At the back of a robot's base, cables and air come in through a box, 400 a year. Take the base's flat back as datum, with y across from the robot's middle and z up from the base's underside. The base offers four M8 threads at y = ±76, z = 30 and 76, and a cable opening 118 mm wide below z = 76. Outside, the box carries two flat plates on a gasket, side by side and meeting at y = −20. Their M5 screws stand at y = −180 and −30, and at −10 and 220, all at z = 13 and 167. One plate holds sockets, the other a battery board, and wires run between them. An M6 earth thread is needed inside. The robot turns above z = 185, and its stand lies at z = 0. The hall is hosed down; the only load is hanging cables.

The plates fix an outline of about 420 × 174 mm. I make the box 80 mm deep for wiring. A sheet box would need welded corners and nine threaded bosses, so I sand cast it in A356, open side up and without a core. The walls are about 7 mm, with draft. Eight bosses for the plate screws grow out of them, and a ninth takes the earth screw.

A partition at y = −20 backs the gasket where the plates meet. The floor is 10 mm, spot faced to 8 mm under the M8 heads. One window, about 112 × 44 mm, leads to the base. It also cuts through the partition, so wires can cross between the bays. It ends 15 mm below the rim, so that the partition bridges it. Run out through the rim, it would leave the gasket without backing for about 44 mm. Nothing would press it against the plates' edges there, and a hose would drive water in between them, onto the sockets' wiring. Moulded from the back and narrowing toward the rim, the window still needs no core. The gasket over the bridge still needs a hose test. Apart from the spot faces, only the back and the rim are milled flat. The back has no gasket, and under it the base's opening stays bare for about 1.5 mm above the stand, where water would get in too. So the box is fitted on a bead of sealant round the opening, outside the four M8 screws, whose holes lead into the box, and along the stand, thick enough there to fill the gap. It is laid before the box goes on, as nobody can reach that joint under the box afterwards, and laid anew whenever the box comes off.

The model, in CadQuery:

```python
"""Connector box. The base's flat back lies at x = 220, and x points away from the robot; y and z are the brief's."""

import cadquery as cq

STOCK = 3  # machining allowance on castings
BASE_BACK = 220
BOX_THREADS = [(76, 30), (76, 76), (-76, 76), (-76, 30)]
BOX_SPAN, BOX_SPLIT, BOX_HEIGHT, BOX_MIDDLE, BOX_DEPTH, BOX_WALL, BOX_FLOOR = (-190, 230), -20, 174, 90, 80, 7, 8
PLATE_INSET = 20
PLATE_THREADS = [
    (y, z)
    for left, right in ((BOX_SPAN[0], BOX_SPLIT), (BOX_SPLIT, BOX_SPAN[1]))
    for y in (left + PLATE_INSET / 2, right - PLATE_INSET / 2)
    for z in (BOX_MIDDLE - (BOX_HEIGHT - PLATE_INSET) / 2, BOX_MIDDLE + (BOX_HEIGHT - PLATE_INSET) / 2)
]
EARTH_THREAD = (40, 140)
EARTH_SEAT = 22

BOX_LOW, BOX_HIGH = BOX_MIDDLE - BOX_HEIGHT / 2, BOX_MIDDLE + BOX_HEIGHT / 2
BOX_BAYS = [
    (BOX_SPAN[0] + BOX_WALL, BOX_SPLIT - BOX_WALL / 2),
    (BOX_SPLIT + BOX_WALL / 2, BOX_SPAN[1] - BOX_WALL),
]


def level(height):
    """The workplane at a height over the base's back, with y and z as its axes."""
    return cq.Workplane("YZ", origin=(BASE_BACK + height, 0, 0))


def pad(y0, y1, z0, z1, r, start, end, draft=1.5):
    """A rounded oblong from start to end over the base's back, narrowing by its draft."""
    outline = cq.Sketch().rect(y1 - y0, z1 - z0).vertices().fillet(r)
    return (
        cq.Workplane("YZ", origin=(BASE_BACK + start, (y0 + y1) / 2, (z0 + z1) / 2))
        .placeSketch(outline)
        .extrude(end - start, taper=draft)
    )


# the casting
rim = BOX_DEPTH + STOCK
grow = 1.6
box = pad(BOX_SPAN[0] - grow, BOX_SPAN[1] + grow, BOX_LOW - grow, BOX_HIGH + grow, 10 + grow, -STOCK, rim, 1.1)
for left, right in BOX_BAYS:
    box = box.cut(pad(left, right, BOX_LOW + BOX_WALL, BOX_HIGH - BOX_WALL, 14, rim + 1, BOX_FLOOR + 2))

plate_boss = cq.Solid.makeCone(9.5, 7.5, rim)
earth_boss = cq.Solid.makeCone(11, 9, 17)
box = box.union(level(0).pushPoints(PLATE_THREADS).eachpoint(lambda at: plate_boss.moved(at), True))
box = box.union(level(EARTH_SEAT - 15).pushPoints([EARTH_THREAD]).eachpoint(lambda at: earth_boss.moved(at), True))
box = box.cut(pad(-56, 56, 24, 68, 12, -STOCK - 1, BOX_DEPTH - 15))  # the cable window; the partition bridges it, to back the gasket

# the back, which is fitted on a bead of sealant, and the rim
box = box.intersect(level(0).center(sum(BOX_SPAN) / 2, BOX_MIDDLE).rect(500, 300).extrude(BOX_DEPTH))

# spot faces, holes and threads; under a blind thread the tap drill goes three pitches deeper
box = (
    box.copyWorkplane(level(BOX_FLOOR + 2))
    .pushPoints(BOX_THREADS)
    .cboreHole(9, 22, 2, BOX_FLOOR + 2)
    .copyWorkplane(level(EARTH_SEAT + 2))
    .pushPoints([EARTH_THREAD])
    .hole(22, 2)
    .copyWorkplane(level(EARTH_SEAT))
    .pushPoints([EARTH_THREAD])
    .cboreHole(5, 6, 12, 12 + 3 * 1)
    .copyWorkplane(level(BOX_DEPTH))
    .pushPoints(PLATE_THREADS)
    .cboreHole(4.2, 5, 10, 10 + 3 * 0.8)
)

result = box
```
